The face of a half-rack controller, 3U high to IEC 60297: 132.5 x 210 mm, held by M3 screws on 122.5 x 198.12 mm. Everything below is from its centre, height first, in mm.

Behind it a frame is bolted on at M3 points 90 x 160 apart. The display's visible area is 18.5 x 83, centred 24 up; its board screws (M3) are 29 x 108 apart about the same point. The key board's M3 screws are 32 x 108 apart about a point 19 down. Both boards' faces lie 10 behind the front face. Six buttons of 6.8 diameter stand in a row 24 down, 17 apart; six lamps of 5 diameter in a row 9 down, 11 apart.

A clear film, 110 x 186, will be glued over the middle and must lie flat. The case is drawn from its rack by this face with up to 50 N. Yearly need: 1,500.

The film decides how the boards are held: no screw head or nut may stand up under it. Frame and boards are therefore held by self-clinching studs and standoffs pressed in flush from the front, and the sheet is 2.28 mm DC01 steel, thick enough for them to finish flush.

The panel stays flat, so it only needs punching, tumbling to take off the burr, pressing in of the studs and standoffs, and powder coat. The coat comes last, as it would narrow their holes. Their threads are masked from it: the studs also earth the panel through the frame.

Four 3.4 mm holes at the corners take the M3 rack screws and leave 3.3 mm to the edge. Four 3 mm holes take the frame's studs, and eight 4.2 mm holes take 10 mm standoffs for both boards.

The display opening is 20 x 84 mm, a little over the visible area. Key holes are 8 mm, which gives the buttons 0.6 mm all round, and lamp holes are 6.2 mm. The narrowest web in the two rows is 4.8 mm, twice the sheet.

CAD program (OpenSCAD, mm):

```openscad
// Front panel. x is the height above the table on which the case stands, y runs across.
// BASE_Z and TOP_Z are the case's underside and top; the panel's centre, from which
// the brief measures, lies midway at x = 67, y = 0. The front face is at z = PANEL_T.

$fn = 96;

BASE_Z = 12;
TOP_Z = 122;
CLEAR = 3.4;   // clearance hole for M3
CLINCH = 4.2;  // hole for M3 self-clinching nuts and standoffs
SIDES = [-1, 1];

// A pattern of four holes.
function corners(centre, a, b) =
    [for (i = SIDES, j = SIDES) centre + [i * a / 2, j * b / 2]];

function shifted(centre, points) = [for (p = points) centre + p];

PANEL = [132.5, 210];
PANEL_T = 2.28;
PANEL_AT = [(BASE_Z + TOP_Z) / 2, 0];
RACK_HOLES = corners(PANEL_AT, 122.5, 39 * 5.08);
PANEL_STUDS = corners(PANEL_AT, 90, 160);
STUD_HOLE = 3;
DISPLAY_AT = [91, 0];
DISPLAY_CUT = [20, 84];
DISPLAY_PITCH = [29, 108];
KEYPAD_AT = [48, 0];
KEY_PITCH = 17;
KEY_HOLE = 8;
LAMP_PITCH = 11;
LAMP_HOLE = 6.2;
KEYS = [for (k = [0:5]) [-5, KEY_PITCH * (2.5 - k)]];  // from the keypad's middle
LAMPS = [for (k = [0:5]) [10, LAMP_PITCH * (2.5 - k)]];
KEYPAD_HOLES = corners([0, 0], 32, 108);

FRONT_POSTS = concat(
    corners(DISPLAY_AT, DISPLAY_PITCH[0], DISPLAY_PITCH[1]),
    shifted(KEYPAD_AT, KEYPAD_HOLES)
);

module holes(d, places) {
    for (p = places)
        translate(p) circle(d = d);
}

module window(size, place) {
    translate(place) square(size, center = true);
}

module panel() {
    linear_extrude(height = PANEL_T)
        difference() {
            translate(PANEL_AT) square(PANEL, center = true);
            holes(CLEAR, RACK_HOLES);
            holes(STUD_HOLE, PANEL_STUDS);
            holes(CLINCH, FRONT_POSTS);
            window(DISPLAY_CUT, DISPLAY_AT);
            holes(KEY_HOLE, shifted(KEYPAD_AT, KEYS));
            holes(LAMP_HOLE, shifted(KEYPAD_AT, LAMPS));
        }
}

panel();
```
